This plate is the main floor of a quadcopter. Datum: the craft's centre on the plate's underside; x sideways, y aft; mm.

1. On top: a battery 45 x 133, 437 g, centred at y = 145, held by two 16 wide straps at y = 103 and 180; and a flight controller 50 x 81, centred at y = -10.
2. Leg brackets below take M3 screws at x = ±34, y = -64 and 86. A heavy landing pushes each pair of screws together with 86 N.
3. A cross-member supports the underside from y = 114 to 128; another begins at y = -114.
4. M3 posts: upward at x = ±42, y = -82 and -5; downward on a 45 square centred at y = 12.
5. Arm seats fill the space outside x = ±38, ahead of y = -93 and behind y = 94.
6. Leads pass through near the front, the middle and both rear sides.
7. Landings reach four times the weight. 50 a year.

A flat plate full of holes, 50 times a year, is routing work. Phenolic laminate is light, and insulates the electronics on both faces. One set-up drills the holes and cuts the outline.

The overhanging battery sets the 2.5 mm thickness. In a heavy landing it weighs 17 N, of which 9.1 N lies behind y = 141, where a window leaves two 12 mm strips. That gives 9.1 × 35 = 320 N mm on 25 mm³, or 13 MPa.

The plate is 84 mm wide between the arm seats and narrows to 52 mm to pass them. Small lugs reach out to the upward posts. Notches at the straps are cut in to x = ±22.5, the battery's own flanks, so the straps pull straight down. Rounded slots pass the leads, and windows away from the screws save weight.

The model, in CadQuery:

```python
"""Deck. Origin on the underside, at the craft's centre."""

import cadquery as cq

M3_PLATE = 3.2  # in plates
SEAT_IN = 38
DECK_T = 2.5
DECK_HALF = 42
DECK_END = 90
DECK_NOSE = 112
TRAY_HALF, TRAY_END = 26, 202  # battery tray
DECK_SCREW_X = 34
POST_X = 42
POST_YS = (-82, -5)
POST_LUG = 5
LEG_YS = (-64, 86)
BOARD_HOLES = 45
BOARD_Y = 12
BATTERY = (45, 133, 34)
STRAP_YS = (103, 180)
STRAP_W = 16
SIDES = (1, -1)


def both_sides(half):
    """A closed outline from its right half."""
    return half + [(-x, y) for x, y in reversed(half) if x]


lugs = [
    corner
    for y in POST_YS
    for corner in (
        (DECK_HALF, y - 2 * POST_LUG),
        (POST_X + POST_LUG, y - POST_LUG),
        (POST_X + POST_LUG, y + POST_LUG),
        (DECK_HALF, y + 2 * POST_LUG),
    )
]
outline = both_sides([
    (TRAY_HALF, -DECK_NOSE),
    (SEAT_IN - 2, -DECK_END - 1),
    *lugs[1:],
    (DECK_HALF, DECK_END),
    (DECK_HALF - 4, DECK_END + 3),
    (TRAY_HALF, DECK_END + 3),
    (TRAY_HALF, TRAY_END),
])
screws = [(sx * DECK_SCREW_X, y) for y in LEG_YS for sx in SIDES]
posts = [(sx * POST_X, y) for y in POST_YS for sx in SIDES]
board = [(sx * BOARD_HOLES / 2, BOARD_Y + sy * BOARD_HOLES / 2) for sx in SIDES for sy in SIDES]


def windows(points, width, height):
    """Cutters for windows with rounded corners."""
    return (
        cq.Workplane("XY")
        .pushPoints(points)
        .rect(width, height)
        .extrude(DECK_T)
        .edges("|Z")
        .fillet(4)
    )


deck = (
    cq.Workplane("XY")
    .polyline(outline)
    .close()
    .extrude(DECK_T)
    # strap notches
    .pushPoints([(sx * (BATTERY[0] / 2 + 5), y) for sx in SIDES for y in STRAP_YS])
    .rect(10, STRAP_W + 4)
    .cutBlind(DECK_T)
    .edges("|Z")
    .fillet(1.6)
    .pushPoints(screws + posts + board)
    .circle(M3_PLATE / 2)
    .cutBlind(DECK_T)
    # rear arms' leads
    .pushPoints([(28, 58), (-28, 58)])
    .slot2D(30, 15, 90)
    .cutBlind(DECK_T)
    # front arms' and gimbal's leads
    .pushPoints([(0, -94)])
    .slot2D(44, 16)
    .cutBlind(DECK_T)
    # power module's lead
    .pushPoints([(0, 44)])
    .slot2D(26, 12)
    .cutBlind(DECK_T)
    # windows that save weight
    .cut(windows([(0, -67), (0, 107)], 22, 22))
    .cut(windows([(0, 153), (0, 184)], 28, 24))
    .pushPoints([(27, -35), (-27, -35)])
    .slot2D(34, 12, 90)
    .cutBlind(DECK_T)
)

result = deck
```
